One of the three links that join the 10 kV coils of a 1000 kVA dry transformer in delta is needed, one per transformer and 150 a year; it carries 33 A from the M12 terminal at the head of the third coil to the one at the foot of the first, 1060 mm along and 570 mm lower. Both terminals have round 30 mm faces in one upright plane. Measured out from that plane, the middle coil's live tap bolts reach 15 mm, the other two links reach 37 mm over their sleeves and need 50 mm of air to this one's sleeve, and the supply cables hang 216 mm out and must stay 120 mm from its metal; a 12 kV rubber sleeve with a 2.5 mm wall covers it between its ends, in outside air of -25 to +40 °C that the coils warm.

The terminals lie √(1060² + 570²) = 1203.5 mm apart, so that is the distance between the two 13.5 mm holes. The link is copper strap, 30 x 4 mm, bent and drilled. Current doesn't set the section: beside a hole it is 33 / (16.5 x 4) = 0.5 A/mm². The width matches the terminal faces.

Each end lies flat on its terminal. A pair of 45° bends then carries the long middle 90 mm outward, over the tap bolts and the other two links. That leaves 51 mm between the sleeves, and 216 - 94 = 122 mm from the copper to the cables. A straight strap would lie on the middle coil's taps.

The edges are rounded to 1.9 mm, nearly half the thickness. Sharp edges would concentrate the electric field and could cut the sleeve as it is drawn on.

The part in CadQuery (millimetres):

```python
"""Long delta link."""

import math
import cadquery as cq

LIMB_PITCH = 530
HV_TERMINAL_Z = (155, 725)
DELTA_W = 30
DELTA_T = 4
DELTA_RISE = {1: 30, 2: 90}
DELTA_EDGE = 1.9
DELTA_BEND = 10
DELTA_PALM = (-20, 40)


def holes(d, starts, depth):
    return cq.Workplane("XZ").pushPoints(starts).circle(d / 2).extrude(-depth)


def delta_path(limbs):
    """The middle line of a strap from the top of one HV coil to the foot of another."""
    span, rise, (end, knee) = math.hypot(limbs * LIMB_PITCH, HV_TERMINAL_Z[1] - HV_TERMINAL_Z[0]), DELTA_RISE[limbs], DELTA_PALM
    half = [cq.Vector(x, y + DELTA_T / 2) for x, y in ((end, 0), (knee, 0), (knee + rise, rise))]
    return half + [cq.Vector(span - corner.x, corner.y) for corner in half[::-1]]


def strap(corners):
    """Round-edged bar along the corners."""
    path = cq.Workplane("XY").moveTo(corners[0].x, corners[0].y)
    for before, corner, after in zip(corners, corners[1:], corners[2:]):
        arrive, leave = (corner - before).normalized(), (after - corner).normalized()
        setback = DELTA_BEND * math.tan(arrive.getAngle(leave) / 2)
        start, end = corner - arrive * setback, corner + leave * setback
        path = path.lineTo(start.x, start.y).tangentArcPoint((end.x, end.y), relative=False)
    path = path.lineTo(corners[-1].x, corners[-1].y)

    section = cq.Sketch().rect(DELTA_T, DELTA_W).vertices().fillet(DELTA_EDGE).reset()
    return cq.Workplane("YZ", origin=corners[0].toTuple()).placeSketch(section).sweep(path)


limbs = 2

corners = delta_path(limbs)
bar = strap(corners)

result = bar.cut(holes(13.5, [(0, 0), (corners[-1].x + DELTA_PALM[0], 0)], DELTA_T))
```
